On the road a drone's folded arm lies in a C-shaped clip. The jaws hold it by a light snap; we need a closure across the mouth that keeps it from jumping out. It opens by hand at one end and stays on the clip at the other.

Datum: the folded tube's axis, x out of the mouth.

- The tube wears a sleeve of 52 mm diameter.
- The mouth's face is at x = 12. Two studs stand on it, 36 mm to either side: neck 6 mm in diameter and 4 mm long, head 8 mm.

The arm weighs about 6 kg, with its centre some 0.7 m from the hinge; the clip is 0.14 m from it. A sideways jolt of 0.3 g therefore pushes outward with about 88 N. Sun, pesticide, 0 to 45 °C. Quantity: 1,200 a year, four for each craft.

A rubber strap buttoned on both studs needs no hinge or buckle. EPDM stands sun and wash water, and is pressed in a mould that parts along the strap's inner face.

The strap is 4 mm thick, to fill the studs' necks, and 18 mm wide. Its 6 mm holes stretch over the studs' heads, for which 11 mm is asked below. The end that stays on the clip runs 9 mm past its stud's axis. At the end that opens, that would leave only 3.5 mm past the head, too little for gloved fingers to pull, so this end runs 25 mm past its stud's axis and leaves them 19.5 mm.

It is moulded to its working shape: flat on the mouth's face, then bent out and round the tube. The inner radius is 25.5 mm against the sleeve's 26, so it lies on with a 0.5 mm squeeze.

Its legs leave the face at 32°. At 88 N each pulls 88 / (2 × sin 32°) = 83 N, or 1.7 MPa beside a hole. The rubber will stretch visibly at that load, so the jaws keep the tube still and the strap only keeps it in.

The studs are the weak spot. They point the way the arm pushes, so each head must hold 44 N. An 8 mm head has a lip 1 mm wide for it: 22 mm², or 2 MPa, on rubber whose hole the same pull draws longer. The strap can slip off that. The clip's designer is therefore asked for heads of 11 mm; that gives 67 mm² and 0.7 MPa, clears the strap's bend by 0.4 mm, and the holes still stretch over them.

The model, in OpenSCAD:

```openscad
// Clip strap.

$fn = 96;

TUBE_D = 50;
GRIP_D = TUBE_D + 2;
CLIP_MOUTH = 12;
STUD_Z = 36;
STUD_D = 6;
TIE_T = 4;
TIE_W = 18;
TIE_BEND_Z = 29;
TIE_SQUEEZE = 0.5;
TIE_TAB = 25;  // from the stud's axis to the end that gloved fingers pull
SIDES = [1, -1];
ARC_STEPS = 32;
EPS = 0.01;

function reverse(points) = [for (i = [len(points) - 1 : -1 : 0]) points[i]];

// An outline that is symmetric about y = 0, from its upper half.
function above_and_below(half) =
    concat(half, [for (p = reverse(half)) [p[0], -p[1]]]);

// The strap's inner face, or that lifted off it: from stud to stud round the folded tube.
function tie_face(lift = 0) =
    let (
        r = GRIP_D / 2 - TIE_SQUEEZE,
        slope = atan2(TIE_BEND_Z, CLIP_MOUTH) - acos(r / norm([CLIP_MOUTH, TIE_BEND_Z])),
        tab = [CLIP_MOUTH + lift, STUD_Z + TIE_TAB],
        end = [CLIP_MOUTH + lift, -STUD_Z - 9],
        bend = [CLIP_MOUTH + lift, TIE_BEND_Z + lift * tan(slope / 2)],
        arc = [for (i = [0 : ARC_STEPS / 2 - 1])
            let (a = slope * (1 - 2 * i / ARC_STEPS))
            (r + lift) * [cos(a), sin(a)]],
        upper = above_and_below(concat([bend], arc)),
        half = len(upper) / 2
    )
    concat(
        [tab],
        [for (i = [0 : half - 1]) upper[i]],
        [[r + lift, 0]],
        [for (i = [half : len(upper) - 1]) upper[i]],
        [end]
    );

module tie_holes() {
    for (side = SIDES)
        translate([CLIP_MOUTH - EPS, 0, side * STUD_Z])
            rotate([0, 90, 0])
                cylinder(d = STUD_D, h = TIE_T + 2 * EPS);
}

module clip_strap() {
    difference() {
        rotate([90, 0, 0])
            linear_extrude(TIE_W, center = true)
                polygon(concat(tie_face(), reverse(tie_face(TIE_T))));
        tie_holes();
    }
}

clip_strap();
```
